Inside a toy robot's torso, this lever turns with the right leg and passes its swing of 8° each way to the head and the right arm. All sizes are from the hip axis. The leg's hub offers a 7.2 mm round on the axis, a 6 mm wire tube 7 mm behind it, a 3 mm web between them, and a hole for a 2.2 mm screw 9 mm ahead. A 4 mm ball on the head's rocker runs 44.5 mm above the axis and enters from above; a 4 mm peg of the arm's crank runs 30.6 mm above. Sideways there is room from 21 to 25.5 mm off the robot's middle, and the battery bay begins 11.7 mm behind the axis. If both feet are pushed the same way, the ball presses with 44 N fore or aft. The joint is greased. Yearly need: 200,000.

Ball and peg both move fore and aft and slide a little up and down, so one open slot, 4.2 mm wide, serves both. It runs from 28.1 mm to the top at 47 mm, with a flared mouth for the ball.

The load settles the material. At the slot's foot, 44 N acts on 16.4 mm, and a tine 5.2 mm wide and 3 mm thick has 13.5 mm³, which makes 53 MPa. ABS would yield, so I mould the lever in PA6 with 30% glass.

The fork narrows from 14.6 to 9.4 mm. At full swing its top moves 6.5 mm back, and without the taper the rear tine would hit the battery bay.

The foot of the lever fits over the hub's round, tube and web with 0.1 mm of play on the two diameters. They take the turning load. One screw holds it, its head sunk 1.3 mm.

CAD program (OpenSCAD, mm):

```openscad
// Right lever.

$fn = 96;
eps = 0.01;

PLAY = 0.2;  // across a moulded running fit
HIP_Z = 77;
SHOULDER_Z = 124.5;
SMALL_CLEAR = 2.5;
SMALL_WELL = 4.7;
HIP_SCREW_Y = -9;
HUB_D = 7.2;
WIRE_Y = 7;
WIRE_TUBE_D = 6;
LEVER_X = [22.2, 25.2];
LEVER_TOP = 47;
LEVER_W = 14.6;
FORK_W = 9.4;
LEVER_SEAT_X = 23.5;
PEG_D = 4;
CRANK_R = 16.9;

half = FORK_W / 2;
slot = (PEG_D + PLAY) / 2;
slot_end = SHOULDER_Z - HIP_Z - CRANK_R - slot - 0.4;

// A line on the right of the middle, and its mirror image.
function both(line) = concat(line, [for (i = [len(line) - 1 : -1 : 0]) [-line[i][0], line[i][1], line[i][2]]]);

function unit(v) = v / norm(v);

// The arc of radius r that rounds corner b, on the way from a to c.
function arc(a, b, c, r) =
    let (
        come = unit(b - a),
        go = unit(c - b),
        turn = atan2(come[0] * go[1] - come[1] * go[0], come * go),
        start = b - come * r * abs(tan(turn / 2)),
        spoke = sign(turn) * r * [come[1], -come[0]],
        centre = start - spoke,
        steps = max(2, ceil(abs(turn) * $fn / 360))
    )
    [for (i = [0 : steps])
        let (t = turn * i / steps)
        centre + [spoke[0] * cos(t) - spoke[1] * sin(t), spoke[0] * sin(t) + spoke[1] * cos(t)]];

function xy(p) = [p[0], p[1]];

// Lines and arcs through points [u, v, corner radius].
module outline(points) {
    n = len(points);
    polygon([
        for (k = [0 : n - 1])
            let (p = points[k])
            each p[2] > 0
                ? arc(xy(points[(k + n - 1) % n]), xy(p), xy(points[(k + 1) % n]), p[2])
                : [xy(p)]
    ]);
}

tine = [
    [LEVER_W / 2, 9, 4],
    [LEVER_W / 2, slot_end + 1, 20],
    [half, LEVER_TOP, 1],
    [slot + 0.5, LEVER_TOP, 0],
    [slot, LEVER_TOP - 0.9, 0],
    [slot, slot_end, slot - 0.1]
];

line = concat([
    [HIP_SCREW_Y - 3.6, 4, 3],
    [HIP_SCREW_Y - 3.6, -3.8, 3],
    [0, -5.4, 10],
    [WIRE_Y + 4, -4.7, 3],
    [WIRE_Y + 4, 4.4, 2]
], both(tine));

// About the hip's axis, at the middle of the robot. The rocker's ball and the shoulder's peg share its slot.
module left_lever() {
    rotate([90, 0, 90])
        difference() {
            translate([0, 0, LEVER_X[0]])
                linear_extrude(LEVER_X[1] - LEVER_X[0])
                    difference() {
                        outline(line);
                        circle(d = HUB_D + 0.1);
                        translate([HIP_SCREW_Y, 0]) circle(d = SMALL_CLEAR);
                        translate([WIRE_Y, 0]) circle(d = WIRE_TUBE_D + 0.1);
                        translate([0, -1.7]) square([WIRE_Y, 3.4]);
                    }
            // the screw head's well
            translate([HIP_SCREW_Y, 0, LEVER_X[0] - eps])
                cylinder(d = SMALL_WELL, h = LEVER_SEAT_X - LEVER_X[0] + eps);
        }
}

mirror([1, 0, 0]) left_lever();
```
